Three small gears run in grease in an open pocket on the side of a robot's wrist. Close it, please.

The pocket is 135 by 51 mm with round ends. It lies in the middle of a flat machined face, 164 by 80 mm, also round-ended. From the common centre, six M4 threads are at (±64, ±22) and (0, ±31) mm.

The middle gear turns on a pin and has a loose thrust washer on top, 0.3 mm below the machined face. Your part has to keep that washer from climbing, so its inner side must stay level with the face. There is no other load. Dust and oil drips come from outside, and grease must not get out. The wrist enters machine openings, so keep it shallow. We build 400 wrists a year.

A flat plate does both jobs: it shuts the pocket, and its inner face keeps the thrust washer within 0.3 mm. A dome would let the washer climb, so there is none.

It is laser-cut from 2 mm DC01 sheet, which needs no tool and adds little to the wrist's width. The outline is 164 by 80 mm with 39 mm corner radii and follows the machined face within 0.5 mm, so there is hardly an edge to catch on a machine door.

Six 4.5 mm holes match the threads. The four at the ends leave about 3 mm of land between hole and pocket, enough for a bead of liquid gasket on the inner side of the screws. The two in the middle hold the long sides down beside the washer. Paint protects the outside.

The model, in CadQuery:

```python
"""Gear cover."""

import cadquery as cq

CLEARANCE = {3: 3.4, 4: 4.5, 5: 5.5, 6: 6.6, 8: 9, 10: 11, 12: 13.5, 16: 17.5, 20: 22, 24: 26}
WRIST_MODULE = 1.5
TRANSFER_TEETH = 28
TRANSFER_CENTRES = WRIST_MODULE * TRANSFER_TEETH


def corners(u, v):
    return [(u, v), (-u, v), (-u, -v), (u, -v)]


CHEEK_R = 40
GEAR_COVER_TAPS = corners(TRANSFER_CENTRES + 22, 22) + [(0, 31), (0, -31)]
COVER_SHEET = 2

result = (
    cq.Workplane("XY")
    .box(2 * (TRANSFER_CENTRES + CHEEK_R), 2 * CHEEK_R, COVER_SHEET, centered=(True, True, False))
    .edges("|Z")
    .fillet(CHEEK_R - 1)
    .faces(">Z")
    .workplane(origin=(0, 0, COVER_SHEET))
    .pushPoints(GEAR_COVER_TAPS)
    .hole(CLEARANCE[4])
)
```
